Each shoulder reducer of a robot arm goes in through a round opening in the turret's cheek. One part must close the opening, hold the reducer's standing half and carry the motor.

Distances are outward from the cheek's face.
- Cheek: 398 mm bore; twelve M16 threads on a 434 mm circle; face 484 mm across, not to be overhung.
- Reducer: 300 mm pilot ending at 15 mm; 24 M12 threads on a 270 mm circle; two grease ways on a 226 mm circle.
- Its 60 mm input hub turns inside and needs a 60 × 80 × 8 seal.
- Motor: face at 38 mm, pilot 114.3 × 4 mm, four M12 screws on a 200 mm circle. This joint must hold grease.
- Torque: 17,500 N m at starts and stops.
- Reducer and motor must run in line, and the part must come off again for service.
- Needed: 200 a year.

One piece centres everything, so cheek, reducer and motor share its bores. It is sand-cast in ductile iron, 480 mm across, and machined from both sides.

An 8 mm spigot, 0.02 mm under the cheek's bore, locates it. A 300 mm recess, 15 mm deep, takes the reducer's pilot. From there to the motor face 23 mm of iron remains, for the 24 M12 clearance holes and the motor's threads. The rim is 25 mm thick, spot-faced to 20 under the M16 heads.

At 17,500 N m each M12 screw must hold 17,500 / 0.135 / 24 = 5.4 kN by friction, and each M16 17,500 / 0.217 / 12 = 6.7 kN.

The motor's pilot sits in a 5 mm deep bore, with the seal's seat below it and an O-ring groove round it. Two M6 ports meet the grease ways, one to fill and one to vent. Anaerobic sealant between the recess's floor and the reducer keeps this grease out of the screw holes. Four M10 jacking holes push the plate off its spigot. The arm hangs on this plate through the reducer, and the motor's brake holds it up, so the arm must be propped before motor or plate comes off.

The model, in CadQuery:

```python
"""Cheek plate."""

import math
import cadquery as cq

LEAD_IN = 0.5  # chamfer on bores, spigots and shaft ends
STOCK = 3  # machining allowance of the castings
CLEAR = {12: 13.5, 16: 17.5}  # ISO 273
COUNTERBORE = {16: 26}


def polar(r, angle):
    return r * math.cos(math.radians(angle)), r * math.sin(math.radians(angle))


def ring(r, count, start=0, skip=()):
    return [polar(r, start + 360 * k / count) for k in range(count) if k not in skip]


PILOT_FIT = 0.02  # taken off the spigot's diameter; the cheek's bore is gauged to H7

MOTOR_PILOT, MOTOR_BOLT_CIRCLE, MOTOR_BOLT = 114.3, 200, 12
MOTOR_PILOT_H = 4
INPUT_SEAL = (60, 80, 8)
MAIN_O_RING = 125
O_RING_GROOVE = (4, 2)

SHOULDER_CARRIER = 300
CHEEK_BORE, CHEEK_RING, CARRIER_RING = 398, ring(217, 12, 15), ring(135, 24, 7.5)
PLATE_D, PLATE_T, PLATE_BOSS, PLATE_RECESS, PLATE_SPIGOT = 480, 25, 38, 15, 8
GREASE_WAY = 113


def revolved(points):
    """A body of revolution about Z, from corners (radius, height)."""
    return cq.Workplane("XZ").polyline(points).close().revolve(360, (0, 0, 0), (0, 1, 0))


def rim(r, z):
    """Picks the circular edge of a radius at a height."""
    return lambda e: e.geomType() == "CIRCLE" and abs(e.radius() - r) < 0.01 and abs(e.Center().z - z) < 0.01


def cheek_plate_body():
    r, spigot, seat, top = PLATE_D / 2, CHEEK_BORE / 2 + STOCK, SHOULDER_CARRIER / 2 - STOCK, PLATE_BOSS + STOCK
    low = -PLATE_SPIGOT - STOCK
    body = revolved([
        (36, top), (35, PLATE_RECESS + 1), (48, PLATE_RECESS + 1), (52, PLATE_RECESS - STOCK),
        (seat - 1, PLATE_RECESS - STOCK), (seat, 0), (180, 0), (183, low), (spigot - 1, low),
        (spigot, -STOCK), (r - 0.5, -STOCK), (r, PLATE_RECESS - STOCK), (r - 0.5, PLATE_T),
        (176, PLATE_T), (154, top),
    ])
    return (
        body
        .edges().filter(rim(180, 0)).fillet(3)
        .edges().filter(rim(r - 0.5, PLATE_T)).fillet(5)
        .edges().filter(rim(176, PLATE_T)).fillet(10)
    )


# spigot, its end and the face round it
spigot_r = (CHEEK_BORE - PILOT_FIT) / 2
spigot_turning = revolved([
    (175, -PLATE_SPIGOT), (spigot_r - LEAD_IN, -PLATE_SPIGOT), (spigot_r, LEAD_IN - PLATE_SPIGOT),
    (spigot_r, 0), (PLATE_D / 2 + 5, 0),
    (PLATE_D / 2 + 5, -PLATE_SPIGOT - STOCK - 1), (175, -PLATE_SPIGOT - STOCK - 1),
])

# carrier seat: it centres the motor in the reducer
carrier_seat = (
    cq.Workplane("XY", origin=(0, 0, -1)).circle(SHOULDER_CARRIER / 2).extrude(PLATE_RECESS + 1)
)

# motor face, O-ring groove, motor pilot and seal seat
seal_r, pilot_r = INPUT_SEAL[1] / 2, MOTOR_PILOT / 2
pilot_floor = PLATE_BOSS - MOTOR_PILOT_H - 1
seal_floor = pilot_floor - INPUT_SEAL[2] - 4
groove_w, groove_depth = O_RING_GROOVE
groove_r = MAIN_O_RING / 2 - 1
motor_turning = revolved([
    (0, seal_floor), (seal_r, seal_floor), (seal_r, pilot_floor - LEAD_IN), (seal_r + LEAD_IN, pilot_floor),
    (pilot_r, pilot_floor), (pilot_r, PLATE_BOSS - LEAD_IN), (pilot_r + LEAD_IN, PLATE_BOSS),
    (groove_r, PLATE_BOSS), (groove_r, PLATE_BOSS - groove_depth),
    (groove_r + groove_w, PLATE_BOSS - groove_depth), (groove_r + groove_w, PLATE_BOSS),
    (165, PLATE_BOSS), (165, PLATE_BOSS + STOCK + 1), (0, PLATE_BOSS + STOCK + 1),
])

plate = cheek_plate_body().cut(spigot_turning).cut(carrier_seat).cut(motor_turning)

# cheek screws and jacking holes
flange_face = cq.Workplane("XY", origin=(0, 0, PLATE_T))
plate = (
    plate
    .copyWorkplane(flange_face).pushPoints(CHEEK_RING).cboreHole(CLEAR[16], COUNTERBORE[16], 5)
    .copyWorkplane(flange_face).pushPoints(ring(222, 6, skip=(0, 3))).hole(10)
)

# carrier screws, motor screws and grease ports
motor_face = cq.Workplane("XY", origin=(0, 0, PLATE_BOSS))
plate = (
    plate
    .copyWorkplane(motor_face).pushPoints(CARRIER_RING).hole(CLEAR[12])
    .copyWorkplane(motor_face).pushPoints(ring(MOTOR_BOLT_CIRCLE / 2, 4, 45)).hole(MOTOR_BOLT)
    .copyWorkplane(motor_face).pushPoints(ring(GREASE_WAY, 2)).hole(6)
)

result = plate
```
